In a motor's holding brake, a disc that turns with the shaft is squeezed between two flat steel plates by 438 N and must then hold 9 N m; released, it runs free at up to 3,000 rpm. The plates stand 5.2 mm apart when open, of which 0.2 must remain as free travel, and both are flat from 52 to 83 mm across; three 8 mm posts stand round the disc on a 92 circle. It slides on a steel hub with 20 straight-flanked teeth, 33 mm at the root and 38 at the tip, each 3.2 wide at its foot and 1.6 at its top, and may turn on it by half a degree at most. The air is dry and warm; 10,000 discs are needed a year.

A phenolic lining compound can be both brake face and body, so there is no steel core to bond. It is hot-pressed with its teeth, and only the two linings are faced, to 5 mm.

The friction ring sits as far out as the posts allow: 82.5 mm outside, 0.75 mm clear of them, and 68 inside. Its mean radius is 37.6 mm, so 9 N m needs a friction of 9/(438 × 2 × 0.0376) = 0.27. A compound with 0.35 gives 11.5 N m.

Inside the ring the disc is 0.5 mm lower on each side, so that all the force lands on the ring.

The teeth have 0.07 mm of play a flank, enough to slide and only 0.45 degrees of backlash, and 0.2 mm at tip and root. Over the 4 mm web, 9 N m presses each flank with about 3 MPa, which the compound can bear without a metal insert.

CAD program (CadQuery, mm):

```python
"""Friction disc."""

import cadquery as cq

DISC_D, DISC_T, LINING_ID, DISC_WEB = 82.5, 5, 68, 4
SPLINES, SPLINE_ROOT, SPLINE_TIP, SPLINE_FOOT, SPLINE_TOP = 20, 33, 38, 3.4, 1.6
FLANK_PLAY, TIP_PLAY = 0.07, 0.2  # half a degree of backlash


def spline_section(length, flank_play=0, tip_play=0):
    """The hub's straight-flanked teeth; with play, the disc's bore."""
    start, tip = SPLINE_ROOT / 2 - 0.4, SPLINE_TIP / 2 + tip_play
    slope = (SPLINE_FOOT - SPLINE_TOP) / 2 / (SPLINE_TIP / 2 - start)
    foot, top = SPLINE_FOOT / 2 + flank_play, SPLINE_TOP / 2 + flank_play - tip_play * slope
    tooth = (
        cq.Workplane("XY")
        .polyline([(start, -foot), (tip, -top), (tip, top), (start, foot)])
        .close()
        .extrude(length)
        .edges("|Z and >X")
        .fillet(0.4)
        .val()
    )
    teeth = cq.Workplane("XY").polarArray(0, 0, 360, SPLINES).eachpoint(lambda loc: tooth.moved(loc))
    return cq.Workplane("XY").circle(SPLINE_ROOT / 2 + tip_play).extrude(length).union(teeth)


relief = (DISC_T - DISC_WEB) / 2
disc = (
    cq.Workplane("XZ")
    .polyline([
        (0, relief), (LINING_ID / 2 - 2, relief), (LINING_ID / 2, 0), (DISC_D / 2 - 0.3, 0), (DISC_D / 2, DISC_T / 2), (DISC_D / 2 - 0.3, DISC_T),
        (LINING_ID / 2, DISC_T), (LINING_ID / 2 - 2, DISC_T - relief), (0, DISC_T - relief)])
    .close()
    .revolve(360, (0, 0, 0), (0, 1, 0))
    .cut(spline_section(DISC_T, FLANK_PLAY, TIP_PLAY))
)

result = disc
```
